- Sits between the inner rings of two ball bearings in a drone's lift motor and turns with the shaft, at up to 4,400 rpm.
- Bearings: 12 x 24 x 6 mm, sealed; the inner rings are 15.8 mm outside, and the seals beside them lie 0.3 mm below their faces.
- Distance between the facing rings: 14.5 mm, set by a fixed outer spacer with a 21 mm bore.
- Shaft: 12 mm, with a 0.5 mm chamfer. It goes in last, when this part can no longer be reached, so the part must already be near centre.
- An M4 screw clamps the rings and this part with up to 3 kN.
- 1,200 a year.

This is a small sleeve, turned and bored from 6061-T6 bar and parted off.

It is 15.5 mm outside, just under the inner rings, so it presses on them and not on the seals. The bore is 12.2 mm and slips over the shaft. On 72 mm² of face, 3 kN gives 42 MPa.

A 20.6 mm collar, 2 mm thick, keeps the sleeve within 0.2 mm of centre in the outer spacer, and the shaft's chamfer picks it up from there. The collar starts 2 mm from one end, so it can't rub on a seal.

The length decides how the bearings run: it must match the outer spacer's 14.5 mm, with its end face held to 0.02 mm. Otherwise the clamp screw would load the balls sideways.

The part in OpenSCAD (millimetres):

```openscad
// Inner spacer.

$fn = 96;

STATOR_Z = [15, 35];
CARRIER_Z = 7;
BEARING_BORE = 12;
BEARING_W = 6;
BEARING_SHOULDER_D = 21;
CARRIER_LIP = 1.5;
BEARING_Z = [CARRIER_Z, STATOR_Z[1] - CARRIER_LIP - BEARING_W];
RETAINER = [15.5, 2.5];

SPACER_L = BEARING_Z[1] - BEARING_Z[0] - BEARING_W;
INNER_SPACER_BORE = BEARING_BORE + 0.2;
GUIDE_D = BEARING_SHOULDER_D - 0.4;
GUIDE_T = 2;

// The half section (radius, z) of a round piece.
INNER_SPACER = [
    [RETAINER[0] / 2, SPACER_L],
    [RETAINER[0] / 2, 2 * GUIDE_T],
    [GUIDE_D / 2, 2 * GUIDE_T],
    [GUIDE_D / 2, GUIDE_T],
    [RETAINER[0] / 2, GUIDE_T],
    [RETAINER[0] / 2, 0],
    [INNER_SPACER_BORE / 2, 0],
    [INNER_SPACER_BORE / 2, SPACER_L]
];

module spacer() {
    rotate_extrude()
        polygon(INNER_SPACER);
}

spacer();
```
